The lower shell of a child's infrared handset. Laid on a table, the handset should point its nose up by 10°.

Set the origin on the seam plane, x toward the nose, in mm. The upper shell's edge is 66 long (x = -30 to 36) and 61 wide, with side pockets to be continued below. It has four screw bosses, 4.6 in diameter, at (-25, ±14) and (13, ±19.2), ending 0.8 below the seam. They take 2.3 x 8 tapping screws with heads 4.4 in diameter. The circuit board's underside is 5.8 above the seam. It hangs on two screws at (-2, ±15.5) and needs support elsewhere when keys are pressed hard, near (20, 0) and (-14, ±14.5). A flat cell, 25 x 20 x 4, is taped down at x = -3 and wants a flat bed. A plug under the board at (11, -12.4) hangs 2.2 below the seam.

It gets dropped from 850 mm. We make 100,000 handsets a year.

I cut the shell's underside with a plane tilted by 10°, 13.4 mm below the seam at the origin. The handset then rests on a flat sole, and its chin rakes up to the nose at 30°.

Three slim posts rise past the seam to 5.7 mm, 0.1 mm under the board. They carry a hard key press, so the board's two screws don't bear it alone, and the gap keeps them from bending the board when the shells close.

The cell's bed is parallel to the sole, with its top 2.2 mm above the sole's face. It is 20 x 15 mm, a little smaller than the cell, and its sides lean outward by 25° toward the sole.

Four wells take the upper shell's bosses by 0.8 mm, which lines up the edges, and sink the screw heads from below. Everything draws straight from the seam, so this is a two-plate moulding in ABS, chosen for the drop, with a 1.5 mm general wall.

CAD program (build123d, mm):

```python
"""Remote bottom.

It is drawn upside down: the seam is z = 0, z runs down from it to the sole, and y is the reverse of the brief's.
"""

import math
from bisect import bisect
from functools import cache
from itertools import accumulate
from build123d import *

WALL = 1.5
DRAFT = 1.5  # shells
RIB_DRAFT = 0.7  # bosses and ribs
GAP = 0.1
CLEAR_D = 2.5
BOSS_D, WELL_D, WELL_BORE = 4.6, 7.0, 4.8
SEAT = 1.5  # plastic under a screw's head
SPIGOT = 0.8  # a boss enters its well this far, and so locates the halves
BOARD_T = 1.6
REMOTE = [(-26, 0), (-26, 11), (-26, 20.5), (-14, 22), (0, 22.6), (14, 22.8), (27, 21.4), (35, 11.8), (36.6, 0)]
REMOTE_FLANK = [(-27.5, 0), (-27.5, 12), (-27.5, 24.6), (-17, 26), (-4, 26.4), (10, 26.6), (21.6, 26.2), (22, 12), (22, 0)]
REMOTE_CAP = [(-30, 0), (-30, 12), (-30, 25.2), (-22, 26.8), (-13, 27.4), (-14, 13), (-16, 0)]
REMOTE_TOP, FLANK_TOP, CAP_TOP, REMOTE_CROWN = 15.6, 12.6, 15.4, 36  # the top falls away from the pad as (x / crown)^2
REMOTE_BOTTOM, REMOTE_TILT, REMOTE_CHIN, REMOTE_RAKE = 13.4, 10, 5, 30  # it lies on a sloping sole; the chin rakes up to the nose
REMOTE_HULLS = [(REMOTE, REMOTE_TOP, 0, 5.6, 5), (REMOTE_FLANK, FLANK_TOP, 1, 4.5, 4.6),
                (REMOTE_CAP, CAP_TOP, 0.6, 4.2, 5)]  # rim, top, lift off the sole, fullness above and below
POCKET_FROM = 21
POCKET = [(-18, 4, 29.4, 4.4, 1.7), (-3.2, 6, 30.6, 6.6, 2), (3.4, 8.4, 28.8, 3.8, 1.2)]  # pocket, flap, tab: x from, to, reach, half height, edge
REMOTE_SCREWS = [(-25, -14), (-25, 14), (13, -19.2), (13, 19.2)]
REMOTE_FACE = 7.4
REMOTE_PROPS = [(20, 0), (-14, -14.5), (-14, 14.5)]
PAD_X = 11
REMOTE_USB_X = -9
REMOTE_USB_FACE = -26.7
REMOTE_CELL_X = -3
REMOTE_CELL_SEAT = 2.2


def tan(degrees):
    return math.tan(math.radians(degrees))


def polar(r, degrees):
    return r * math.cos(math.radians(degrees)), r * math.sin(math.radians(degrees))


def whole(half, axis=0):
    """An outline from its half, which begins and ends on the line of symmetry; counter-clockwise."""
    other = [tuple(-v if i == axis else v for i, v in enumerate(p)) for p in half[-2:0:-1]]
    return (half + other)[:: -1 if axis else 1]


def oblong(x, y, length, width, r=0):
    return [(x + a * length / 2, y + b * width / 2, r) for a, b in ((-1, -1), (1, -1), (1, 1), (-1, 1))]


def outline(corners, z=0.0, inset=0.0):
    """A wire through corners (x, y, radius), drawn in by inset."""
    ring = [(Vector(x, y, z), r) for x, y, r in corners]
    if sum(a.cross(b).Z for (a, _), (b, _) in zip(ring, ring[1:] + ring[:1])) < 0:
        ring.reverse()
    turns = []
    for (a, _), (p, r), (b, _) in zip(ring[-1:] + ring, ring, ring[1:] + ring[:1]):
        u, v = (p - a).normalized(), (b - p).normalized()
        bend = math.atan2(u.cross(v).Z, u.dot(v))
        if abs(bend) < 1e-6:
            continue
        inward = Vector(-u.Y - v.Y, u.X + v.X).normalized()
        p += inward * (inset / math.cos(bend / 2))
        r = max(r - math.copysign(1, bend) * inset, 0.15) if r else 0
        leg = r * math.tan(abs(bend) / 2)
        turns.append((p - u * leg, p + inward * math.copysign(r / math.cos(bend / 2) - r, bend), p + v * leg))
    edges = []
    for (a, m, b), (c, _, _) in zip(turns, turns[1:] + turns[:1]):
        if (a - b).length > 1e-6:
            edges.append(Edge.make_three_point_arc(a, m, b))
        edges.append(Edge.make_line(b, c))
    return Wire(edges)


def drafted(corners, z0, z1, draft=RIB_DRAFT, inset=0.0, level=None):
    """A prism from z0 to z1 that narrows toward z1; it has its drawn size at level (z0 if left out)."""
    level = z0 if level is None else level
    lean = tan(draft) * math.copysign(1, z1 - z0)
    if not draft:
        return Solid.extrude(Face(outline(corners, z0, inset)), (0, 0, z1 - z0))
    return Solid.make_loft([outline(corners, z, inset + lean * (z - level)) for z in (z0, z1)], ruled=True)


def cushion(corners, z0, z1, edge, draft=RIB_DRAFT, inset=0.0, level=None):
    """A drafted prism whose far edge is rounded."""
    block = drafted(corners, z0, z1, draft, inset, level)
    return block.fillet(edge, block.faces().sort_by(Axis.Z)[-(z1 > z0)].edges())


def turned(profile, at=(0, 0, 0), along=(0, 0, 1)):
    """A solid of revolution from (radius, length) points; a profile that ends off the axis is closed on it."""
    points = [(0, profile[0][1])] * bool(profile[0][0]) + list(profile) + [(0, profile[-1][1])] * bool(profile[-1][0])
    plane = Plane((*at, 0)[:3], x_dir=(0.6, 0.8, 0) if along[2] else (0, 0, -1), z_dir=along)
    face = Face(Wire.make_polygon([plane.from_local_coords((r, 0, h)) for r, h in points]))
    return Solid.revolve(face, 360, Axis(plane.origin, plane.z_dir))


def pin(at, d, z0, z1, draft=RIB_DRAFT):
    """A round of diameter d at z0 that widens toward z1."""
    return turned([(d / 2, z0), (d / 2 + abs(z1 - z0) * tan(draft), z1)], at[:2])


def below(z=0.0):
    return Solid.make_box(400, 400, 100, Plane((-200, -200, z - 100)))


def least(a, b, blend):
    """The lesser of two depths, with the crease between them rounded over blend."""
    return (a + b - math.hypot(a - b, blend)) / 2


def rounded(full, c, s):
    """Where the ray (c, s) meets the unit superellipse. full: 2 a circle, 20 nearly a square."""
    r = (c ** full + s ** full) ** (1 / full)
    return c / r, s / r


def quadrant(full, wide, high, count):
    """Points on a quarter superellipse, from (1, 0) nearly to (0, 1), closer where it turns."""
    on = lambda k: rounded(full, *polar(1, 89 * k / 400))
    fine = [on(k) for k in range(401)]
    heading = [math.atan2(h ** (full - 1) / high, s ** (full - 1) / wide) for s, h in fine]
    steps = [math.hypot((b[0] - a[0]) * wide, (b[1] - a[1]) * high) + (v - u) * (wide + high) / 7
             for a, b, u, v in zip(fine, fine[1:], heading, heading[1:])]
    run = [0, *accumulate(steps)]
    spots = [(min(bisect(run, d := run[-1] * k / (count - 1)) - 1, 399), d) for k in range(count)]
    return [on(i + (d - run[i]) / steps[i]) for i, d in spots]


def dome(corners, middle, depth, wall=0.0, rings=16, per=3):
    """A half shell's body, lofted from its rim on z = 0 to its crown. corners: (x, y, fullness), the control points of the rim,
    counter-clockwise; depth(x, y): the crown. With a wall it is the room inside, and reaches past the parting."""
    rim = []
    for i in range(len(corners)):
        for t in (k / per for k in range(per)):
            weights = ((1 - t) ** 3, 3 * t ** 3 - 6 * t * t + 4, -3 * t ** 3 + 3 * t * t + 3 * t + 1, t ** 3)
            rim.append([sum(w * corners[(i + j - 1) % len(corners)][c] for j, w in enumerate(weights)) / 6 for c in range(3)])
    slope = lambda f, x, y: (f(x + 0.5, y) - f(x - 0.5, y), f(x, y + 0.5) - f(x, y - 0.5))
    crown = lambda x, y: depth(x, y) - wall * math.hypot(1, *slope(depth, x, y))
    centre, ribs, past = Vector(*middle), [], 0.2 * (wall > 0)
    top, (gx, gy) = crown(*middle), slope(crown, *middle)
    for before, (x, y, full), after in zip(rim[-1:] + rim, rim, rim[1:] + rim[:1]):
        out = Vector(after[1] - before[1], before[0] - after[0]).normalized()
        spoke = Vector(x, y) - out * wall - centre
        rib, rise = [], crown(*tuple(centre + spoke)[:2])
        for s, h in quadrant(full, spoke.length, rise, rings):
            p = centre + spoke * (s * (1 - h * rise * tan(DRAFT) / spoke.dot(out)))
            rib.append(p + Vector(0, 0, h * crown(p.X, p.Y) - past * (1 - h)))
        rib[-1] = Vector(p.X, p.Y, top + gx * (p.X - centre.X) + gy * (p.Y - centre.Y))
        ribs.append(rib)
    curves = [Wire([Edge.make_spline(rib, parameters=list(range(rings)))]) for rib in ribs]
    skin = Shell.make_loft(curves + curves[:1])
    ends = [Face(Wire([edge])) for edge in skin.edges() if edge.is_closed]
    return Solid(Shell(skin.faces() + ends)).fix()


def well(at, end, top=40):
    """The tube that sinks a screw's head down to a boss which ends at end."""
    return pin(at, WELL_D, end - SPIGOT, top)


def well_bore(at, end, top=40):
    r = BOSS_D / 2 + GAP / 2
    return turned([(r + 0.3, end - SPIGOT - 0.1), (r, end - SPIGOT + 0.3), (r, end), (CLEAR_D / 2, end), (CLEAR_D / 2, end + SEAT),
                   (WELL_BORE / 2, end + SEAT), (WELL_BORE / 2 + (top - end) * tan(RIB_DRAFT), top)], at[:2])


def overhang(solids):
    """What reaches past the parting."""
    return [s for solid in solids for s in solid.intersect(below()).solids()]


def remote_hull(top, wall, rim, high, lift, above, under):
    nose, middle = REMOTE[-1][0], (rim[0][0] + rim[-1][0]) / 2
    keel = lambda x, y: least(REMOTE_BOTTOM + 0.4 + x * tan(REMOTE_TILT), REMOTE_CHIN + (nose - x) * tan(REMOTE_RAKE), 3) - lift
    crown = lambda x, y: high - ((x - PAD_X) / REMOTE_CROWN) ** 2
    corners = [(x, y, above if top else under) for x, y in whole(rim, 1)]
    return dome(corners[-1:] + corners[:-1], (middle, 0), crown if top else keel, wall, rings=20)


def side_pocket(side, wall):
    """The pocket and its flap are hollow; the tab is solid."""
    return [cushion(oblong((x0 + x1) / 2, side * (POCKET_FROM + reach - wall) / 2, x1 - x0 - 2 * wall, reach - wall - POCKET_FROM, edge + 0.8 - wall),
                    -0.2 * (wall > 0), high - wall, max(edge - wall, 0.4), 2) for x0, x1, reach, high, edge in POCKET[: 2 if wall else 3]]


@cache
def remote_body(top, wall=0.0):
    """x runs toward the emitter."""
    with BuildPart() as p:
        for hull in REMOTE_HULLS:
            add(remote_hull(top, wall, *hull))
        for block in side_pocket(-1, wall) + side_pocket(1, wall):
            add(block)
    return p.part


REMOTE_SOLE = Pos(0, 0, REMOTE_BOTTOM) * Rot(0, -REMOTE_TILT, 0) * Rot(180, 0, 0)  # the floor, in the bottom shell's frame


def remote_shell(top, posts):
    with BuildPart() as room:
        add(remote_body(top, WALL))
        add(posts, mode=Mode.SUBTRACT)
    with BuildPart() as shell:
        add(remote_body(top))
        if top:
            add(cushion(oblong(REMOTE_USB_X, REMOTE_USB_FACE + 4.5, 12.8, 9, 1.2), 2, REMOTE_FACE + 4.7, 0.8, 1))  # the socket's hood
            add(cushion(oblong(REMOTE_USB_X, REMOTE_USB_FACE + 6.6, 5.2, 3.6, 0.7), REMOTE_FACE + 4, REMOTE_FACE + 6.4, 0.5, 4))  # the tab over it
            add(cushion(oblong(REMOTE[-1][0] - 3.3, 0, 7, 7.4, 2), 0, REMOTE_FACE + 5, 1.2, 4))  # the emitter's hood
        add(room.part, mode=Mode.SUBTRACT)
    return shell.part


REMOTE_BOSS_END = -SPIGOT


@cache
def make_remote_bottom():
    wells = [well(s, -REMOTE_BOSS_END) for s in REMOTE_SCREWS]
    bed = drafted(oblong(REMOTE_CELL_X, 0, 20, 15, 2), REMOTE_CELL_SEAT, -1, -25).moved(REMOTE_SOLE)
    props = [pin(s, 2.6, BOARD_T + GAP - REMOTE_FACE, 20) for s in REMOTE_PROPS]  # they bear the board when a key is pressed
    with BuildPart() as p:
        add(remote_shell(False, [*wells, *props, bed]))
        add(overhang(props))
        add(below().moved(REMOTE_SOLE), mode=Mode.SUBTRACT)
        add([well_bore(s, -REMOTE_BOSS_END) for s in REMOTE_SCREWS], mode=Mode.SUBTRACT)
    return p.part


result = make_remote_bottom()
```
